This is the upright back of a pallet truck's lifting fork frame. Axes: x from the load face toward the frame, y from the centre line, z from the floor, forks down.

The two forks are centred at y ±213, 174 wide, with tops at z 85, and run back to x 95. A cross beam closes the open side at x 168–228, z 625–705. The ram pushes it up with 21.6 kN. A battery of 144 × 480 × 400 stands inside, its top at z 701.

Pivot pins along y at x/z 50/104 and 50/454 go in from outside. Their heads reach 13 mm one way and 23.5 mm the other: up at 45° on the lower pins, toward +x on the upper. An M18 × 1 range sensor looks at the load from y 0, z 110.

Stay within x 229 and y ±319. Indoors, 200 a year.

Load face and side walls are one U, folded from 6.35 mm S355. No weld then lies at the two corners beside the load. The U is 228 mm deep, 632 mm wide outside and 675 mm high, which leaves 619 mm inside for the battery and the beam.

The ram's 21.6 kN passes from the beam into two side walls. Beside the pin holes each is 188 × 6.35 mm, which gives about 9 MPa of direct stress. The thickness serves stiffness and welding more than strength.

At the foot, the load face is notched to z 85 so that it stands on both forks. Between them it reaches down to z 30. Behind the notches, the side walls also run down to z 30 and lie beside the forks, where they can be tied in.

Each pin passes through a 40 mm hole. The head is 36.5 mm long and lopsided, so the hole is set 5 mm off the pin toward the longer side. The range sensor screws into the wall. Large cut edges are broken by 0.3 mm.

The part in CadQuery (millimetres):

```python
"""Battery box."""

import math
import cadquery as cq

T6 = 6.35
BEND_R = 10  # inside bend radius
EDGE_BREAK = 0.3  # brushed onto the cut edges of the large sheets that a hand meets
SIDES = (-1, 1)
FORK_WIDTH = 174
FORK_Y = 213
FORK_TOP = 85
BOX_LENGTH, BOX_HALF, BOX_BOTTOM, BODY_TOP, HEEL_NOTCH = 228, 316, 30, 705, 24
RANGE_SENSOR_Z = 110
PIN_HOLE, PIN_HOLE_SET = 40, 5  # in both side walls, for the heel and link pivots' reamer, pin and keeper screw; set off toward that screw
HEEL_PIVOT = (50, 104)
LINK_RISE = 350
LINK_HEEL = (HEEL_PIVOT[0], HEEL_PIVOT[1] + LINK_RISE)
HEEL_KEEPER = 45


def polar(r, angle, about=(0, 0)):
    a = math.radians(angle)
    return (about[0] + r * math.cos(a), about[1] + r * math.sin(a))


PIN_HOLES = [polar(PIN_HOLE_SET, HEEL_KEEPER, HEEL_PIVOT), polar(PIN_HOLE_SET, 0, LINK_HEEL)]

height = BODY_TOP - BOX_BOTTOM
inside = (
    cq.Workplane("XY", origin=(T6, 0, BOX_BOTTOM))
    .box(BOX_LENGTH - T6, 2 * (BOX_HALF - T6), height, centered=(False, True, False))
    .edges("|Z and <X")
    .fillet(BEND_R)
)
box = (
    cq.Workplane("XY", origin=(0, 0, BOX_BOTTOM))
    .box(BOX_LENGTH, 2 * BOX_HALF, height, centered=(False, True, False))
    .edges("|Z and <X")
    .fillet(BEND_R + T6)
    .cut(inside)
)

# the wall stands on the forks
notch_start = FORK_Y - FORK_WIDTH / 2
notches = (
    cq.Workplane("XY", origin=(0, 0, BOX_BOTTOM))
    .pushPoints([(HEEL_NOTCH / 2, side * (notch_start + BOX_HALF) / 2) for side in SIDES])
    .rect(HEEL_NOTCH, BOX_HALF - notch_start)
    .extrude(FORK_TOP - BOX_BOTTOM)
)
box = box.cut(notches)

# every edge but those across the sheet's thickness and those where the bends run out
bend_length = BODY_TOP - FORK_TOP
box = (
    box.edges()
    .filter(lambda e: abs(e.Length() - T6) > 0.01 and abs(e.Length() - bend_length) > 0.01)
    .chamfer(EDGE_BREAK)
)

sensor_hole = cq.Workplane("YZ").center(0, RANGE_SENSOR_Z).circle(18 / 2).extrude(T6)
pin_holes = cq.Workplane("XZ").pushPoints(PIN_HOLES).circle(PIN_HOLE / 2).extrude(400, both=True)

result = box.cut(sensor_hole).cut(pin_holes)
```
